- Right half of a toy kitten's tail. The tail swings on the body and, pressed down, props up the 250 g toy. Its weight also helps to balance a heavy head.
- Datum: tail pivot on the middle plane; x forward, y up, z right.
- Body: opening 8.8 mm across and 4.1 deep to the right; pivot bore 4.25 mm from z = 6.0 to 8.3. Swing 75° between stops.
- A lifting spring, 4.55 mm inside, lies round the pivot between z = 3.8 and 6.0. Its moving leg needs a hold 7 mm from the pivot.
- A cam of 14.1 mm radius, z = -0.8 to 2.2, turns about (16, -9) and must push the tail down 66°. A 24 mm gear on that axis lies left of z = -0.8. When its overload clutch slips, gear and cam move 1 mm to the right.
- The left half has 2 mm pegs, 2.2 long, at (0, 0) and (-34, 14).
- Load: 2.5 N at 45 mm from the pivot.
- 100,000 a year, handled by children.

The tail should be heavy, so it is solid. In one piece it would be about 13 mm thick and sink badly; split on the middle plane, each half is about 6.5 mm at most and leaves a straight mould. PVC is heavier than ABS and can be cemented to the other half.

A 7.9 mm drum fills the opening, and a 4 mm stub runs through the spring into the bore.

The cam needs something to push. A finger with a round end of 1.2 mm radius stands 7 mm from the pivot. The cam's push has a lever of 6.8 mm there, so 2.5 N x 45 mm becomes about 17 N. It widens to 3.6 mm at the drum and is 2.8 mm deep, so bending there is about 8.5 MPa. It starts at z = 0.8 because, with the tail up, it swings inside the gear's outline. A finger from the middle plane would clear the gear at rest by 0.8 mm, but when the clutch slips the gear reaches z = 0.2 and would run 0.2 mm into it. From z = 0.8 it keeps 0.6 mm clear even then, and the cam at rest still bears on 1.4 mm of its depth. The mould's joint side steps up 0.8 mm under it. A 1.6 mm peg on its side takes the spring's leg.

Two 2.2 mm holes receive the left half's pegs. The gate sits at the thick end, on the joint line where it faces the body, and is trimmed flush. On the finger it would be hidden, but the root, about 4 mm deep, would freeze first and the 6.5 mm end would sink.

The part in build123d (millimetres):

```python
"""Right tail half."""

from bisect import bisect
from itertools import accumulate
from math import acos, atan2, copysign, cos, degrees, hypot, radians, sin, tan
from build123d import *

DRAFT = 0.75
TAIL_PIVOT = (-16, 9)
TAIL = ((0, 0, 3), (-2.5, 5, 3.4), (-8.5, 9.3, 4.3), (-19, 6.5, 4), (-32, 6.3, 6.3), (-37.5, 16.5, 7), (-30.3, 27.3, 4.5), (-30.1, 27.7, 0.3))
TAIL_DRUM = 8
TAIL_WIDE = 3.8
TAIL_STUB = 4
TAIL_DOWELS = ((0, 0), (-34, 14))
TAIL_GAP = {1: 2.2, -1: 0.3}  # beside the drum; its spring lies on the right
TAIL_DOWN = 66
FINGER_AT = 7
FINGER_R = 1.2
FINGER_FOOT = 0.8  # clear of the gear, which comes to 0.2 when its clutch slips
CAM_R = 14.1
SPRING_PEG = 1.6
LOW = (Align.CENTER, Align.CENTER, Align.MIN)
CUT = Mode.SUBTRACT


def polar(r, angle, about=(0, 0)):
    return about[0] + r * cos(radians(angle)), about[1] + r * sin(radians(angle))


def bearing(a, b):
    return degrees(atan2(b[1] - a[1], b[0] - a[0]))


TO_TAIL = hypot(*TAIL_PIVOT)
FINGER_WAY = bearing(TAIL_PIVOT, (0, 0)) + degrees(acos((TO_TAIL**2 + FINGER_AT**2 - (CAM_R + FINGER_R) ** 2) / (2 * TO_TAIL * FINGER_AT))) - TAIL_DOWN


def faired(rows, count):
    """Rows at even steps on the smooth curve from the first to the last, drawn toward the others (a cubic B-spline)."""
    spans = len(rows) - 3
    knots = [0, 0, 0, *range(spans + 1), spans, spans, spans]

    def row_at(t):
        k = min(int(t), spans - 1)
        near = list(rows[k:k + 4])
        for level in (1, 2, 3):
            for j in range(3, level - 1, -1):
                share = (t - knots[k + j]) / (knots[k + j + 4 - level] - knots[k + j])
                near[j] = [a + (b - a) * share for a, b in zip(near[j - 1], near[j])]
        return near[3]

    fine = [row_at(spans * i / 400) for i in range(401)]
    run = [0, *accumulate(hypot(b[0] - a[0], max(abs(v - u) for u, v in zip(a[1:], b[1:]))) for a, b in zip(fine, fine[1:]))]
    steps = [run[-1] * i / (count - 1) for i in range(count)]
    spots = [(min(bisect(run, s), 400), s) for s in steps]
    return [row_at(spans * (k - (run[k] - s) / (run[k] - run[k - 1])) / 400) for k, s in spots]


def post(at, foot, tip, d, mode=Mode.ADD, draft=DRAFT):
    """A round boss or hole along z, d across at its tip and wider toward its foot."""
    wide = d / 2 + abs(foot - tip) * tan(radians(draft))
    with Locations((*at, min(foot, tip))):
        Cone(*((wide, d / 2) if foot < tip else (d / 2, wide)), abs(foot - tip), align=LOW, mode=mode)


def pin(at, start, end, d, mode=Mode.ADD):
    """A short peg, seat or pin hole, without draft."""
    with Locations((*at, min(start, end))):
        Cylinder(d / 2, abs(end - start), align=LOW, mode=mode)


def peg(at, foot, tip, d):
    """A locating peg with a lead-in."""
    lead = copysign(0.3, tip - foot)
    pin(at, foot, tip - lead, d)
    with Locations(Plane((*at, tip - lead), z_dir=(0, 0, lead))):
        Cone(d / 2, d / 2 - 0.2, abs(lead), align=LOW)


pegs = False

rows, sections = faired(TAIL, 60), []
for k, (x, y, r) in enumerate(rows):
    way = bearing(rows[max(k - 1, 0)], rows[min(k + 1, len(rows) - 1)])
    sections.append(Wire.make_circle(r, Plane((x, y, 0), (0, 0, -1), (*polar(1, way), 0))))
with BuildPart() as half:
    add(Solid.make_loft(sections))
    split(bisect_by=Plane.XY)
    post((0, 0), 0, TAIL_WIDE, TAIL_DRUM - 0.1)  # drum, with the stub on it
    peg((0, 0), TAIL_WIDE, TAIL_WIDE + TAIL_GAP[-1 if pegs else 1] + 2, TAIL_STUB)
    if not pegs:  # the finger that the cam presses
        with BuildSketch(Plane.XY.offset(FINGER_FOOT).rotated((0, 0, FINGER_WAY))):
            with Locations((FINGER_AT, 0)):
                Circle(FINGER_R)
            Polygon((0, -FINGER_R), (FINGER_AT, -FINGER_R), polar(FINGER_R, 68, (FINGER_AT, 0)), (0.5, TAIL_DRUM / 2 - 0.3), align=None)
        extrude(amount=TAIL_WIDE - 0.2 - FINGER_FOOT, taper=DRAFT)
        pin(polar(FINGER_AT, FINGER_WAY), TAIL_WIDE - 0.3, TAIL_WIDE + 1, SPRING_PEG)  # takes the spring's moving leg
    for at in TAIL_DOWELS:
        peg(at, 0, -2.2, 2) if pegs else pin(at, 0, 2.6, 2.2, CUT)

result = half.part
```
